Wet gloves work the six keys of a laboratory rocker, and its panel is wiped with 70% ethanol, so a front skin must seal the panel while the digits and lamps behind it stay readable. It is stuck down with 0.2 mm tape on a recessed floor of 209 x 51 mm, whose corners have a 2 mm radius. From the floor's centre, switch plungers of 3.5 mm diameter stand 0.5 mm above the floor at x ±12.5, ±32.5 and ±52, y -16, each in a 13 mm square window of the tape; they travel 0.3 mm and need 1.6 N, and a whole key press should stay under 4 N; we need 1,500 a year.

A gap round a key would let liquid in, so the skin is one unbroken sheet and the keys are raised in it. Clear polycarbonate film shows the displays without windows, and it can be formed hot and then trimmed.

The outline is 208 x 50 mm, which leaves 0.5 mm to the recess on every side. Corners of 0.8 mm radius still clear the recess's rounder ones.

Each key is a round pad, 12 mm across at its foot and 10.8 mm on top. It rises 0.5 - 0.2 = 0.3 mm from the film, so its underside just lies on the plunger: no free play before the click, and no switch held down. The pad stays 0.5 mm inside the tape's window, so its foot can flex.

At 0.254 mm the film adds an estimated 2.1 N to the switch's 1.6 N. The resulting 3.7 N is close to the limit and has to be tested.

CAD program (FreeCAD, mm):

```python
"""Overlay. One unbroken film, which seals the panel.

The origin is the middle of the film's underside, 0.2 above the centre of the recess's floor; z points out of the panel.
"""

import FreeCAD as App
import Part
from FreeCAD import Vector

BEZEL_DISH = 3
OVERLAY_W = 208
OVERLAY_H = 50
OVERLAY_R = 0.8
EMBOSS_D = 12
KEY_V = -16
KEYS = [(u, KEY_V) for u in (-52, -32.5, -12.5, 12.5, 32.5, 52)]
FILM = 0.254
ADHESIVE = 0.2
PANEL_DEPTH = 12
KEY_H = 9.5
KEY_RISE = KEY_H - PANEL_DEPTH + BEZEL_DISH - ADHESIVE  # each embossed key lies on its plunger


def key_pads(z):
    """The six round embossed keys, standing on a face of the film."""
    return [
        Part.makeCone(EMBOSS_D / 2, EMBOSS_D / 2 - 2 * KEY_RISE, KEY_RISE, Vector(u, v, z))
        for u, v in KEYS
    ]


overlay = Part.makeBox(OVERLAY_W, OVERLAY_H, FILM, Vector(-OVERLAY_W / 2, -OVERLAY_H / 2, 0))
corners = [e for e in overlay.Edges if abs(e.Length - FILM) < 1e-6]
overlay = overlay.makeFillet(OVERLAY_R, corners)
overlay = overlay.fuse(key_pads(FILM)).removeSplitter()
overlay = overlay.cut(key_pads(0)).removeSplitter()

result = overlay
Part.show(result)
```
